At the top of its stroke, a wafer lift must meet something solid, whatever the software does. The part sits on a fixed post that passes through the lift's yoke.

- Post: 7 mm outside, with a 4.5 mm bore for an M4 screw whose head is 7 mm across and 4 high. Its end is the datum, and the yoke's upper face must stop level with it.
- Yoke: has an 8.5 mm hole round the post, and may sit up to 0.75 mm off centre.
- The unit's cover lies 12.4 mm above the datum.
- The stalled lift drive pushes upward with 150 N.
- Clean, dry air at 5 to 40 °C, with no particles or rust allowed.
- One is fitted in each unit, and we build 150 units a year.

A flat ring on the end of the post is enough: 12 mm outside, 4.5 mm bore, 3 mm thick. It is turned from 303 stainless bar, tumbled and passivated.

The outside diameter comes from the yoke's 8.5 mm hole. The ring overlaps it by 1.75 mm all round, and still by 1.0 mm on the near side when the yoke sits 0.75 off centre. Ring and post each have 0.25 mm of play round the M4 screw, so the ring may itself sit 0.5 mm off the post's centre. At worst that leaves an overlap of 1.0 - 0.5 = 0.5 mm on that side, which still catches the yoke. An ordinary M4 washer, 9 mm across, would overlap by only 0.25 mm and could slip into the hole on one side.

The contact area is π/4 x (12² - 8.5²) = 56 mm², so 150 N gives 2.7 MPa. Round the edge of the screw's head, the ring is sheared over π x 7 x 3 = 66 mm², or 2.3 MPa.

Ring and screw head together stand 7 mm high, which leaves 5.4 mm under the cover. The upper outer edge has a 0.4 mm chamfer.

The part in build123d (millimetres):

```python
"""Upper stop."""

from build123d import *

EDGE = 0.4
CLEAR = {2: 2.4, 2.5: 2.9, 3: 3.4, 4: 4.5}
STOP_D = 12
STOP_CAP = 3
STANDS = (Align.CENTER, Align.CENTER, Align.MIN)


def rims(part, *which):
    """The circular edges about the z axis at the given (diameter, z)."""
    return [e for e in part.edges().filter_by(GeomType.CIRCLE)
            if any(abs(2 * e.radius - d) < 1e-3 and (e.arc_center - Vector(0, 0, z)).length < 1e-3 for d, z in which)]


with BuildPart() as part:
    Cylinder(STOP_D / 2, STOP_CAP, align=STANDS)
    Hole(CLEAR[4] / 2)
    chamfer(rims(part, (STOP_D, STOP_CAP)), EDGE)

result = part.part
```
